Eight cables enter the connector box of a robot's base through an opening in its front wall. As the robot turns half a turn each way, they twist over their 1.2 m of free length. None of that, and no pull, may reach the plugs behind. Design the anchor that the cables are clamped to.

Heights are from the floor, widths from the centreline. The opening runs from 32 to 74 mm high and 115 mm to each side. Above it the wall has two M5 threads, 11 mm deep, at 88 high and 55 to each side. The cables, 6 and 10 mm thick, must lie with their tops at 58 mm, from 61 mm on one side to 59 mm on the other. A clamp, 158 wide and 16 deep, presses them up from below with two M5 screws, 72 mm to each side; these reach 8 mm into your part.

The clamp is closed on the bench, before the set goes in. One for each of 100 robots a year.

The wall's threads are above the opening, but the cables lie in front of it. The anchor therefore has to hang down across the opening and offer a flat underside at 58 mm.

A plain bar does that: 160 mm wide, 38 high and 20 thick. Its underside is the bed, and all eight cables lie with their tops against it whatever their thickness. Two 5.5 mm holes take the wall screws at 88 mm.

The clamp's threads are 10 mm deep and enter from below, 12 mm from the wall, so the clamp itself stands 4 mm clear of the wall. The wall screws stay in reach above the clamp, so the cables can be clamped on the bench and the finished set screwed in.

At this volume the bar is simply milled from 6061-T6. It is then tumbled, so that no edge bites a cable.

CAD program (CadQuery, mm):

```python
"""Harness bracket. Anchors the harness in the connector box, so that no pull or twist reaches the plugs. It is clamped onto the cables on the bench.
x runs forward from the axis on which the robot turns, so the wall's face is at x = -221 and the box lies behind it; y is from the centreline, z from the floor."""

import math
import cadquery as cq

PITCH = {3: 0.5, 4: 0.7, 5: 0.8, 6: 1, 8: 1.25, 10: 1.5, 12: 1.75}
CLEAR = {3: 3.4, 4: 4.5, 5: 5.5, 6: 6.6, 8: 9, 10: 11, 12: 13.5}
BOX_FRONT = -221
CABLE_WAY_Z = 53
CLAMP_WIDTH = 16
HARNESS_BED, HARNESS_CLAMP_X, HARNESS_CLAMP_SCREWS, HARNESS_BRACKET_SCREWS = CABLE_WAY_Z + 5, BOX_FRONT - 12, [(-72, 0), (72, 0)], [(-55, 88), (55, 88)]


def tapped(size, start, depth):
    """Blind thread up the z axis, drilled three pitches deeper."""
    core = size - PITCH[size]
    floor = start + depth + 3 * PITCH[size]
    tip = floor + core / 2 * math.tan(math.radians(20))
    return (
        cq.Workplane("XZ")
        .polyline([
            (0, start),
            (size / 2, start),
            (size / 2, start + depth),
            (core / 2, start + depth),
            (core / 2, floor),
            (0, tip),
        ])
        .close()
        .revolve(360, (0, 0, 0), (0, 1, 0))
    )


face = HARNESS_CLAMP_X - CLAMP_WIDTH / 2
piece = (
    cq.Workplane("YZ", origin=(face, 0, 0))
    .polyline([(-80, HARNESS_BED), (80, HARNESS_BED), (80, 96), (-80, 96)])
    .close()
    .extrude(BOX_FRONT - face)
    .edges("|X and >Z")
    .fillet(6)
    .pushPoints(HARNESS_BRACKET_SCREWS)
    .circle(CLEAR[5] / 2)
    .cutThruAll()
)
for y, _ in HARNESS_CLAMP_SCREWS:
    piece = piece.cut(tapped(5, HARNESS_BED, 10).translate((HARNESS_CLAMP_X, y, 0)))

result = piece
```
